- Output flange of a welding robot's last axis; the torch bolts to it.
- Datum: rear face of a crossed roller bearing, 60 bore, 13 mm wide, whose inner ring it must clamp.
- Behind the datum: a ring gear with a 45 mm spigot, 4 high, and six M3 threads on a 55 mm circle at 30°, 90° and so on.
- Tool face at 27 mm: 45 H7 bore, 68 h7 outside, six M4 threads 10 deep on the 55 mm circle from 0°, 4 mm dowel hole at 15°.
- An 18 mm cable passes through the middle.
- A lip seal runs on the 68 mm diameter from 16 to 23 mm.
- 6 kg, centred 100 mm ahead of the face; peak torque 22 N m.
- 400 a year.

Everything is concentric, so the flange is turned from quenched and tempered 42CrMo4 hollow bar. The steel gives small M4 threads that survive many torch changes, and a surface on which the seal can run.

The rear sleeve is a 60 mm seat for the bearing, and the step to 68 mm is its shoulder. The sleeve ends 0.15 mm short of the bearing's rear face. The ring gear therefore presses on the bearing ring, and six M3 × 30 screws clamp it against the shoulder. Their heads are sunk 1 mm below the tool face. They share 22 / (6 × 0.0275) = 133 N each at peak.

Both screw sets lie on one 55 mm circle. That leaves only 0.8 mm between the M3 holes and the bearing seat, so the holes are drilled in a jig. The M4 holes are blind and end in the thick part ahead of the bearing. The 45 mm bore centres ring gear and tool alike.

The model, in build123d:

```python
"""Tool flange."""

import math
from dataclasses import dataclass, replace
from build123d import *

X, Y, Z = Vector(1, 0, 0), Vector(0, 1, 0), Vector(0, 0, 1)
ADD = Mode.ADD
CUT = Mode.SUBTRACT
LEAD = 0.5  # lead-in chamfer of bores and spigots
METRIC = {3: (0.5, 3.4, 5.5, 6.2, 2.5), 4: (0.7, 4.5, 7, 8.5, 3), 5: (0.8, 5.5, 8.5, 10, 4), 6: (1, 6.6, 10, 11, 5), 8: (1.25, 9, 13, 15, 6), 10: (1.5, 11, 16, 18, 8), 14: (2, 15.5, 21, 23, 12)}
FACE_GROOVE = {1.5: (2.1, 1.15), 2: (2.7, 1.5), 2.5: (3.4, 1.9)}  # width and depth by the O-ring's cord: a quarter squeezed, three quarters full
DRILL_POINT, REAMING = 140, 0.2  # a drill's angle, and what it leaves on the diameter for the reamer
WASHER = {4: (4.3, 9, 0.8), 5: (5.3, 10, 1), 10: (10.5, 20, 2), 14: (15, 28, 2.5)}  # ISO 7089, hardened: bore, outside, thickness


def plane(axis, level):
    """The sketch plane across an axis; its coordinates are the other two, in the order x, y, z."""
    return {"X": Plane.YZ.offset(level), "Y": Plane.XZ.offset(-level), "Z": Plane.XY.offset(level)}[axis]


def spots(axis, level, points):
    return tuple(plane(axis, level).from_local_coords(p) for p in points)


def polar(radius, angle, centre=(0, 0)):
    return (centre[0] + radius * math.cos(math.radians(angle)), centre[1] + radius * math.sin(math.radians(angle)))


def circle_of(diameter, count, start=0, centre=(0, 0)):
    return [polar(diameter / 2, start + 360 * k / count, centre) for k in range(count)]


def aim(at, way, across=None):
    """The place at a point with its z along way and its x along across."""
    way = Vector(way)
    return Location(Plane(at, across if across is not None else (Y if abs(way.X) > 0.9 else X - way * way.X), way))


def turned(profile, at=(0, 0, 0), way=Z, mode=ADD, across=None):
    """A profile of (radius, height) revolved about the line through at."""
    section = Face(Wire.make_polygon([(r, 0, h) for r, h in profile]))
    return revolve(aim(at, way, across) * section, Axis(at, way), mode=mode)


def steps(*rows, bore=0):
    """The profile of a stepped round from rows (diameter, from, to)."""
    return [(bore / 2, rows[0][1]), *((d / 2, h) for d, a, b in rows for h in (a, b)), (bore / 2, rows[-1][2])]


def rods(points, way, profile, mode=ADD):
    """The same turned shape at several points."""
    shape = Solid.revolve(Face(Wire.make_polygon([(r, 0, h) for r, h in profile])), 360, Axis.Z)
    return add([aim(p, way) * shape for p in points], mode=mode)


@dataclass(frozen=True)
class Bore:
    """A flat-bottomed bore whose mouth lies at "at" and looks along way."""
    at: Vector
    way: Vector
    d: float
    depth: float
    lead: float = LEAD

    def deeper(self, more):
        return replace(self, depth=self.depth + more)

    def grooved(self, cord):
        """The groove for a face O-ring in its mouth."""
        wide, deep = FACE_GROOVE[cord]
        return Bore(self.at, self.way, self.d + 2 * wide, deep, 0)


@dataclass(frozen=True)
class Screws:
    """Socket screws whose heads bear at seats and look along way; grip is what they clamp."""
    d: int
    length: float
    grip: float
    way: Vector
    seats: tuple
    passage: float = 0  # length of a drilled way that goes on beyond the thread

    def seen_from(self, place):
        frame = Plane(place)
        return replace(self, way=frame.to_local_coords(frame.origin + self.way), seats=tuple(frame.to_local_coords(p) for p in self.seats))

    def only(self, *numbers):
        return replace(self, seats=tuple(self.seats[n] for n in numbers))

    def on_washers(self, size=None):
        t = (size or WASHER[self.d])[2]
        return replace(self, grip=self.grip + t, seats=tuple(q + self.way * t for q in self.seats))

    def depths(self, through=None):
        """Length of the thread, and of the hole that is drilled for it."""
        pitch = METRIC[self.d][0]
        thread = math.ceil(self.length - self.grip + 1.6 * pitch)
        return (through, through) if through else (thread, self.passage or thread + math.ceil(2 * pitch))


def reamed(*holes):
    """Holes for dowels and gauge pins; the drill goes 1 deeper than the reamer."""
    for b in holes:
        core, foot = (b.d - REAMING) / 2, -b.depth - 1
        turned([(0, foot - core / math.tan(math.radians(DRILL_POINT / 2))), (core, foot), (core, -b.depth), (b.d / 2, -b.depth), (b.d / 2, 0.5), (0, 0.5)], b.at, b.way, CUT)


def clearance(screws, sink=0):
    """Clearance holes, with counterbores that are sink deep."""
    _, hole, _, wide, _ = METRIC[screws.d]
    rods(screws.seats, screws.way, steps((hole, -screws.grip - 0.01, 0), (wide, 0, sink)) if sink else steps((hole, -screws.grip - 0.01, 0.01)), CUT)


def tap_drill(d):
    return round(d - METRIC[d][0] + 0.01, 1)


def tapped(screws, through=None):
    """The tapped holes that screws go into, blind or through a wall of that thickness."""
    (thread, drilled), r = screws.depths(through), screws.d / 2
    core = tap_drill(screws.d) / 2
    foot = [(0, -thread)] if through else [(0, -drilled - core / math.tan(math.radians(DRILL_POINT / 2))), (core, -drilled), (core, -thread)]
    rods([p - screws.way * screws.grip for p in screws.seats], screws.way, [*foot, (r, -thread), (r, 0.01), (0, 0.01)], CUT)


FLANGE_X = 114
ZERO_PINS = {"J1": (6, polar(164, 133)), "J2": (6, polar(106, 120)), "J3": (6, polar(86, 286)), "J4": (4, 226.5), "J5": (4, (41, 17)), "J6": (4, 46)}
WRIST_FRONT = 100
CAP_T = 10
J6_BEARING = (60, 90, 13)  # crossed rollers
J6_BEARING_X, NIP = WRIST_FRONT - J6_BEARING[2], 0.15  # each ring stands proud of its seat by the nip, so that its screws clamp it
FLANGE_D, FLANGE_BORE, FLANGE_CIRCLE = 68, 45, 55  # the tool face: 68 h7, 45 H7, six M4 on 55
RING_SCREWS = Screws(3, 30, 23, X, spots("X", J6_BEARING_X + 23, circle_of(FLANGE_CIRCLE, 6, 30)))
MOUNT_HOLES = Screws(4, 16, 8, X, spots("X", FLANGE_X + 8, circle_of(FLANGE_CIRCLE, 6)))
FLANGE_PIN = 15  # the angle of the tool's dowel, on the screws' circle
FLANGE_DOWEL, CAP_ZERO = (Bore(spots("X", x, [polar(r, FLANGE_PIN)])[0], X, ZERO_PINS["J6"][0], depth) for x, r, depth in ((FLANGE_X, FLANGE_CIRCLE / 2, 6), (WRIST_FRONT + CAP_T, ZERO_PINS["J6"][1], 12)))
PLAY = 0.03  # comes off the diameter of a spigot or shaft that is pushed into its bore


def eased(profile, *corners, size=LEAD):
    """A profile with the corners of those numbers chamfered."""
    out = []
    for k, p in enumerate(profile):
        here = Vector(*p)
        out += [tuple(here + (Vector(*profile[j % len(profile)]) - here).normalized() * size)[:2] for j in (k - 1, k + 1)] if k in corners else [p]
    return out


def pin_hole(b, place, depth=None):
    """A reamed hole as a piece at that place sees it, along its z."""
    return Bore(Plane(place).to_local_coords(b.at), Z, b.d, depth or b.depth)


RING_AT = aim(X * J6_BEARING_X, X)
FLANGE_L = FLANGE_X - J6_BEARING_X
FLANGE_SEAT_R = (J6_BEARING[0] - PLAY / 3) / 2
TOOL_FLANGE = eased([(FLANGE_BORE / 2, NIP), (FLANGE_SEAT_R, NIP), (FLANGE_SEAT_R, J6_BEARING[2]), (FLANGE_D / 2, J6_BEARING[2]), (FLANGE_D / 2, FLANGE_L), (FLANGE_BORE / 2, FLANGE_L)], 0, 1, 4, 5)

with BuildPart() as p:
    turned(TOOL_FLANGE)
    clearance(RING_SCREWS.seen_from(RING_AT), sink=5)
    tapped(MOUNT_HOLES.seen_from(RING_AT))
    reamed(pin_hole(FLANGE_DOWEL, RING_AT))

result = p.part
```
